You have the upper housing of a robot vacuum's base station. It is the visible skin round the dust-bag chamber, above a mains blower. 60,000 a year.

Datum: the tower's axis at the floor, front toward −y.

- Lower housing: meets you at z 161. Outline 242 × 192, front and back bowed to R520, sides to R420, corners R50. A lap 3 high stands up, 1.6 to 3 inside that outline.
- Bag chamber: hangs from you by a flange with its underside at z 323, 4.5 inside that outline. Its tub is 11.5 inside. Over x ±60 the flange's front edge is cut back to 8.4 inside or more, which leaves room for fingers and magnets. Screws below pull it down.
- Lid: closes at z 326 on a 3 × 80 pin at y 98.5. Its knuckle fills x ±25. Fingers must get under its front edge.
- Two magnets, 15 × 3 × 4 high, stand on z 323 at (±46, −87).
- Status light: 3 × 9, at z 176.

If the open lid is pushed back, the pin is pulled rearward with 160 N.

The bag chamber is pulled down from below, so its flange can clamp this shell onto the lower housing. The shell needs no screws of its own. I mould it in flame-retardant ABS, since a mains blower runs beneath it.

Walls are 3 mm, with 0.55° of draft over the deep core. Near the top a ledge 2.5 mm thick turns inward and carries the chamber's flange at z 323. At the foot the wall thins to 1.45 mm and slips over the lap. A 0.5 mm shadow line hides small mismatch there.

Two hinge lugs, 14.7 mm wide, stand outside the knuckle with 0.3 mm of play. Each takes 80 N of the pull. With 2 mm of plastic round the bore that is about 80 / (2 × 2 × 14.7) = 1.4 MPa. The lug's root on the wall is 6.6 mm high, and the pin pulls 3.6 mm above its middle, so bending adds to the tension there: 80 × 3.6 / (14.7 × 6.6² / 6) + 80 / (14.7 × 6.6) = 3.5 MPa. ABS bears about 40 MPa, so the lugs hold.

A front notch, 64 mm wide at the rim, 36 at its floor and 9 deep with a closed back, lets fingers under the lid. Low nibs locate the magnets. Seven flutes, 0.4 mm deep, are decoration.

The part in build123d (millimetres):

```python
"""Tower shell."""

import functools
import math
from build123d import *

DRAFT = 1
INSIDE_R = 1
CUT = Mode.SUBTRACT


def both(*points):
    """The points, and then their twins on the left side."""
    return [*points, *((-x, *rest) for x, *rest in points)]


def polar(r, angle, about=(0, 0)):
    return about[0] + r * math.cos(math.radians(angle)), about[1] + r * math.sin(math.radians(angle))


TOWER_W = 242
TOWER_D = 192
FRONT_BOW, SIDE_BOW, CORNER_R = 520, 420, 50
TOWER_WALL, TOWER_DRAFT = 3, 0.55
TOWER_SEAM_Z = 161
LID_Z = 326
FLUTES, FLUTE_PITCH, FLUTE_DEPTH, FLUTE_R, FLUTE_Z, FLUTE_FADE = 7, 21.5, 0.4, 180, (166, 314), 16
LIGHT_Z, LIGHT_W, LIGHT_H = 176, 3, 9
NOTCH_TOP, NOTCH_BOTTOM, NOTCH_DEPTH = 56, 36, 9
LID_INSET = (LID_Z - TOWER_SEAM_Z) * math.tan(math.radians(TOWER_DRAFT))
HINGE_Y = 98.5
HINGE_R = 3.5
KNUCKLE_X = 25
LUG_X = 40
LUG_ROOT_Y = 91.5
LUG_FOOT_Z = 318
CHAMBER_SEAT_Z = LID_Z - 3
MAGNET_X = 46
MAGNET_INSET = 6.7
MAGNET = (15, 3, 4)


def on(x, y=0, z=0, turn=0):
    return Location((x, y, z), (0, 0, turn))


def pads(w, h, *at, r=0):
    with BuildSketch() as sketch:
        with Locations(*at):
            RectangleRounded(w, h, r) if r else Rectangle(w, h)
    return sketch.sketch


def discs(d, *at):
    with BuildSketch() as sketch:
        with Locations(*(at or [(0, 0)])):
            Circle(d / 2)
    return sketch.sketch


def outline(*points, r=0):
    clockwise = sum((b[0] - a[0]) * (b[1] + a[1]) for a, b in zip(points, points[1:] + points[:1])) > 0
    with BuildSketch() as sketch:
        Polygon(*(points[::-1] if clockwise else points), align=None)
        if r:
            fillet(sketch.vertices(), r)
    return sketch.sketch


def slot(a, b, w):
    with BuildSketch() as sketch:
        with Locations(((a[0] + b[0]) / 2, (a[1] + b[1]) / 2)):
            SlotCenterToCenter(math.dist(a, b), w, rotation=math.degrees(math.atan2(b[1] - a[1], b[0] - a[0])))
    return sketch.sketch


def bowed(w, d, front_r, side_r, corner_r, inset=0, set_back=0):
    """A rounded oblong whose four sides are arcs."""
    with BuildSketch() as sketch:
        for k, (angle, reach, r) in enumerate(((90, d / 2, front_r), (-90, d / 2 - set_back, front_r), (0, w / 2, side_r), (180, w / 2, side_r))):
            add(on(*polar(reach - r, angle), 0, angle + 180) * discs(2 * (r - inset)), mode=Mode.INTERSECT if k else Mode.ADD)
        fillet(sketch.vertices(), corner_r - inset)
    return sketch.sketch


def drafted(sketch, start, end, angle=DRAFT, axis="Z", r=0):
    """The sketch, which lies at start along the axis, run to end; it narrows on the way by the draft angle, and r rounds that end.
    Along X the sketch's axes are y and z, along Y they are x and z."""
    plane, way = {"X": (Plane.YZ, 1), "Y": (Plane.XZ, -1), "Z": (Plane.XY, 1)}[axis]
    plane, solids = plane.offset(way * start), []
    run = plane.z_dir * way * (end - start)
    for face in sketch.faces():
        solid = Solid.extrude(plane * face, run)
        if angle:
            sides = [f for f in solid.faces() if abs(f.normal_at().dot(plane.z_dir)) < 0.5]
            solid = solid.draft(sides, Plane(plane.origin, z_dir=run), angle)
        if r:
            solid = solid.fillet(r, solid.edges().group_by(Axis(plane.origin, run))[-1])
        solids.append(solid)
    return solids[0] if len(solids) == 1 else Part(solids)


def pull(sketch, start, end, angle=DRAFT, axis="Z", mode=Mode.ADD, within=None, r=0):
    """A drafted extrusion, added to the piece that is being built or cut from it."""
    solids = drafted(sketch, start, end, angle, axis, r).solids()
    add([part for solid in solids for part in ((solid & within).solids() if within else [solid])], mode=mode)


def pierce(sketch, start, end, axis="Z"):
    pull(sketch, start, end, 0, axis, CUT)


def lead_in(d, spots, mouth, way, axis="Z"):
    """A chamfer on holes of diameter d, which run from mouth in the way given."""
    pull(discs(d + 0.6, *spots), mouth, mouth + way * 0.6, 30, axis, CUT)


def turned(*profile, at=(0, 0), start=0, arc=360):
    """The profile (r, z) revolved about an upright axis."""
    return Pos(*at) * Rot(0, 0, start) * Solid.revolve(Plane.XZ * outline(*profile).face(), arc, Axis.Z)


@functools.cache
def plan(inset=0, set_back=0):
    return bowed(TOWER_W, TOWER_D, FRONT_BOW, SIDE_BOW, CORNER_R, inset, set_back)


def upper_shell_body(inset=0, top=LID_Z):
    return drafted(plan(inset), TOWER_SEAM_Z, top, TOWER_DRAFT)


def notch(grow=0):
    """The finger notch under the lid's front edge."""
    top, bottom, z = NOTCH_TOP / 2 + grow, NOTCH_BOTTOM / 2 + grow / 2, LID_Z - NOTCH_DEPTH - grow
    shape = outline((-top - 4, LID_Z + 4), (-top - 4, LID_Z - 0.6), (-top + 3, LID_Z - 1.6 - grow), (-bottom, z), (bottom, z), (top - 3, LID_Z - 1.6 - grow), (top + 4, LID_Z - 0.6), (top + 4, LID_Z + 4))
    return drafted(shape, -110, -70, 0, "Y") - drafted(plan(8.6 + grow), z - 1, LID_Z + 5)


def light_outline(grow=0):
    return slot((0, LIGHT_Z - (LIGHT_H - LIGHT_W) / 2), (0, LIGHT_Z + (LIGHT_H - LIGHT_W) / 2), LIGHT_W + 2 * grow)


def magnet_place(side, z=0):
    """Under the lid's front edge, beside the finger notch."""
    r = FRONT_BOW - MAGNET_INSET
    turn = math.degrees(math.asin(side * MAGNET_X / r))
    return on(*polar(r, turn - 90, (0, FRONT_BOW - TOWER_D / 2)), z, turn)


def flute(k):
    """The cutter of one of the front's shallow flutes, which fade out at both ends."""
    low, high = (z - TOWER_SEAM_Z for z in FLUTE_Z)
    ends = FLUTE_R - FLUTE_DEPTH - 0.1
    cutter = turned((FLUTE_R - 4, low), (ends, low), (FLUTE_R, low + FLUTE_FADE), (FLUTE_R, high - FLUTE_FADE), (ends, high), (FLUTE_R - 4, high), at=(0, FLUTE_DEPTH - FLUTE_R), start=85, arc=10)
    return on(0, FRONT_BOW - TOWER_D / 2, 0, math.degrees(k * FLUTE_PITCH / FRONT_BOW)) * Pos(0, -FRONT_BOW, TOWER_SEAM_Z) * Rot(-TOWER_DRAFT, 0, 0) * cutter


hinge = (HINGE_Y, LID_Z)
with BuildPart() as shell:
    add(upper_shell_body())
    add(upper_shell_body(TOWER_WALL, CHAMBER_SEAT_Z - 2.5), mode=CUT)
    pierce(plan(), TOWER_SEAM_Z, TOWER_SEAM_Z + 0.5)  # shadow line of the seam
    pierce(plan(1.45), TOWER_SEAM_Z, TOWER_SEAM_Z + 3)
    pierce(plan(LID_INSET + 2.6), CHAMBER_SEAT_Z, LID_Z)  # seat of the bag chamber
    pierce(plan(11.2), CHAMBER_SEAT_Z - 2.5, CHAMBER_SEAT_Z)
    pull(plan(11.2 - INSIDE_R), CHAMBER_SEAT_Z, CHAMBER_SEAT_Z - INSIDE_R - 0.2, 45, mode=CUT)  # room for the fillet under its flange
    add(notch(2.2) & upper_shell_body(1, CHAMBER_SEAT_Z))
    add(notch(), mode=CUT)
    for k in range(FLUTES):
        add(flute(k - FLUTES // 2), mode=CUT)
    pierce(light_outline(0.1), -110, -85, "Y")
    for side in (1, -1):  # nibs that locate the magnets
        pull(magnet_place(side) * pads(1.4, MAGNET[1], *both((MAGNET[0] / 2 + 0.85, 0))), CHAMBER_SEAT_Z, CHAMBER_SEAT_Z + 1.5)
    for side in (1, -1):  # hinge lugs
        lug = discs(2 * HINGE_R, hinge) + outline((LUG_ROOT_Y, LID_Z - 0.3), (LUG_ROOT_Y, LUG_FOOT_Z), polar(HINGE_R, -45, hinge), (HINGE_Y, LID_Z - 0.3))
        pull(lug, side * (KNUCKLE_X + 0.3), side * LUG_X, 0, "X")
    pierce(discs(2.95, hinge), -LUG_X, LUG_X, "X")
    lead_in(3, [hinge], LUG_X, -1, "X")

result = shell.part
```
